Two copper charging bars, live at 29 V and 20 A while charging, sit in an opening in a vehicle's 3 mm steel side wall; this part holds them there and keeps them apart from the steel. From the opening's centre, the opening is 140 × 60 mm, and the wall has 4.5 mm holes on 156 × 60 around it. The bars' backs lie in the plane of the wall's inner face, 14 mm above and below centre. Each is held by two M4 screws 48 mm to either side, which run through brass sleeves 7 mm in diameter and 8 mm long. Behind the plate each screw has a washer and a lock nut, and one screw of each bar also takes the charging cable's lug. Indoors and dry, 120 a year.

The wall's inner face and the bars' backs share a plane, so a flat plate behind the wall does everything. Acetal insulates, is tough and absorbs little water. But it burns and doesn't put itself out, and a bad contact at 20 A can get hot enough to light it. The plate is therefore made of glass-fibre epoxy sheet FR4, rated UL 94 V-0. At 120 a year its outline is milled from sheet, as a laser chars this material, and its holes are drilled in a jig. The glass blunts steel tools and its dust harms the lungs, so the tools are carbide and the dust is drawn off.

It is drawn 7.85 mm thick, just under the length of the sleeves. Bar, sleeve and washer then clamp metal to metal, and the contact doesn't loosen when the plastic creeps. A plate of a nominal 8 mm would fail if the sheet came even 0.1 mm over its size, for the screws would then clamp the plastic. The sheet is therefore bought sanded to between 7.8 and 7.9 mm, which leaves the bars 0.1 to 0.2 mm of play in the plate. The sleeves' holes are 7.2 mm.

The outline, 172 × 76, overlaps the opening by 16 mm at the ends and 8 mm above and below. That leaves 8 mm of material outside the fixing holes' centres. These four holes match the wall's 4.5 mm.

The part in CadQuery (millimetres):

```python
"""Charge insulator, of FR4 sheet rated UL 94 V-0.

It lies flat about the opening's centre: x runs along the wall (BAR_SCREW_Y), y runs up it (BAR_ZS),
and the face at z = THICK lies against the wall and the bars.
"""

import cadquery as cq

THICK = 8
CLEAR = {3: 3.4, 4: 4.5, 5: 5.5, 6: 6.6, 8: 9}
CHARGE_SCREWS = (156, 60)
BAR_ZS = (-14, 14)
BAR_SCREW_Y = 48
BAR_SLEEVE = (4.3, 7, THICK)  # clamps bar, washer and lug metal to metal
SLEEVE_PROUD = 0.15  # behind the plate, whose sheet is sanded to 7.8 to 7.9, so that the screws never clamp it

BAR_SCREWS = [(side * BAR_SCREW_Y, z) for z in BAR_ZS for side in (-1, 1)]

insulator = (
    cq.Workplane("XY", origin=(0, 0, SLEEVE_PROUD))
    .rect(CHARGE_SCREWS[0] + 16, CHARGE_SCREWS[1] + 16)
    .extrude(THICK - SLEEVE_PROUD)
    .edges("|Z")
    .fillet(5)
    .faces(">Z")
    .workplane(origin=(0, 0, THICK))
    .rarray(*CHARGE_SCREWS, 2, 2)
    .hole(CLEAR[4])
    .faces(">Z")
    .workplane(origin=(0, 0, THICK))
    .pushPoints(BAR_SCREWS)
    .hole(BAR_SLEEVE[1] + 0.2)
)

result = insulator
```
